Inside a robot's forearm a long hollow shaft is split in two so that a needle bearing can be fitted at its middle; this is the rear half, 400 a year. From its rear end, it carries a ball bearing (20 mm bore, 7 mm wide) from 3 to 10 mm, a keyed belt pulley with a 20 mm bore from 10 to 25 mm, and a second like bearing from 25 to 32 mm. A circlip must hold the stack. The front half begins at 317 mm with a socket 18 mm in diameter and 20.5 mm deep, and its outside is 22 mm. A separate 12 mm shaft spins inside. Torque peaks at 2.2 N m at about 3,600 rpm, and the two halves must run true as one.

Running true matters more than strength here, so everything that locates is turned and finished on one axis from 42CrMo4 bar. The tube is 22 mm outside, like its other half, with a 13 mm bore that clears the inner shaft by 0.5 mm all round.

The first 32 mm are 20.01 mm in diameter, and the shoulder there stops the stack of bearing, pulley and bearing. A circlip groove just behind the stack closes it. The pulley's key slot is only 1.8 mm deep, because the wall under the seat is 3.5 mm.

The front end is a spigot 18.04 mm in diameter and 20 mm long, driven into the 18 mm socket. By my estimate that fit presses with about 55 MPa and holds well over 50 N m, so 2.2 N m needs no pin or key. The whole piece is 337 mm long.

The model, in OpenSCAD:

```openscad
// A5 rear tube.

$fn = 96;

// A parallel key, DIN 6885 A. sunk: the depth of its slot in the shaft
// what a thin tube's wall takes; its hubs are slotted to suit
KEY_WIDTH = 3;
KEY_HEIGHT = 3;
KEY_SUNK = 1.8;
KEY_LENGTH = 10;

TUBE_BEARING = [20, 32, 7];  // bore, outside diameter, width

// DIN 471: the diameter of its groove, its thickness
CIRCLIP_GROOVE = 19;
CIRCLIP_T = 1.2;
CIRCLIP_PLAY = 0.1;

SNUG = 0.01;
DRIVEN = 0.04;
LEAD_IN = 0.5;

A5_BELT_X = -170.5;
A5_PULLEY_X = [-163, -178];

// the tube of axis 5 is in two, so that a bearing can steady the shaft of axis 6 at its middle
TUBE_JOINT = -470;
TUBE_SPIGOT = [18, 20];  // diameter, length
INNER_TUBE = [22, 4.5];  // diameter, wall
INNER_SEAT = 20;
REAR_TUBE_X = [-153, TUBE_JOINT - TUBE_SPIGOT[1]];

REAR_TUBE_L = REAR_TUBE_X[0] - REAR_TUBE_X[1];
INNER_BORE = INNER_TUBE[0] - 2 * INNER_TUBE[1];
SEAT_L = REAR_TUBE_X[0] - A5_PULLEY_X[1] + TUBE_BEARING[2];
KEY_MIDDLE = REAR_TUBE_X[0] - A5_BELT_X;
GROOVE_TOP = REAR_TUBE_X[0] - (A5_PULLEY_X[0] + TUBE_BEARING[2]);
GROOVE_WIDTH = CIRCLIP_T + CIRCLIP_PLAY;


// The stepped tube: its seat at the bottom, its spigot at the top, each with a lead-in.
module stepped_tube() {
    bore = INNER_BORE / 2;
    body = INNER_TUBE[0] / 2;
    seat = (INNER_SEAT + SNUG) / 2;
    spigot = (TUBE_SPIGOT[0] + DRIVEN) / 2;

    rotate_extrude()
        polygon([
            [bore, 0],
            [seat - LEAD_IN, 0],
            [seat, LEAD_IN],
            [seat, SEAT_L],
            [body, SEAT_L],
            [body, REAR_TUBE_L - TUBE_SPIGOT[1]],
            [spigot, REAR_TUBE_L - TUBE_SPIGOT[1]],
            [spigot, REAR_TUBE_L - LEAD_IN],
            [spigot - LEAD_IN, REAR_TUBE_L],
            [bore, REAR_TUBE_L]
        ]);
}

// A key slot on +x of a shaft along z.
module key_slot(radius, middle) {
    translate([radius - KEY_SUNK, 0, middle])
        rotate([0, 90, 0])
            linear_extrude(height = KEY_HEIGHT + 1)
                hull()
                    for (side = [-1, 1])
                        translate([side * (KEY_LENGTH - KEY_WIDTH) / 2, 0])
                            circle(d = KEY_WIDTH);
}

module tube(inner, outer, low, high) {
    rotate_extrude()
        translate([inner / 2, low])
            square([(outer - inner) / 2, high - low]);
}

difference() {
    stepped_tube();
    key_slot(INNER_SEAT / 2, KEY_MIDDLE);
    tube(CIRCLIP_GROOVE, INNER_TUBE[0], GROOVE_TOP - GROOVE_WIDTH, GROOVE_TOP);
}
```
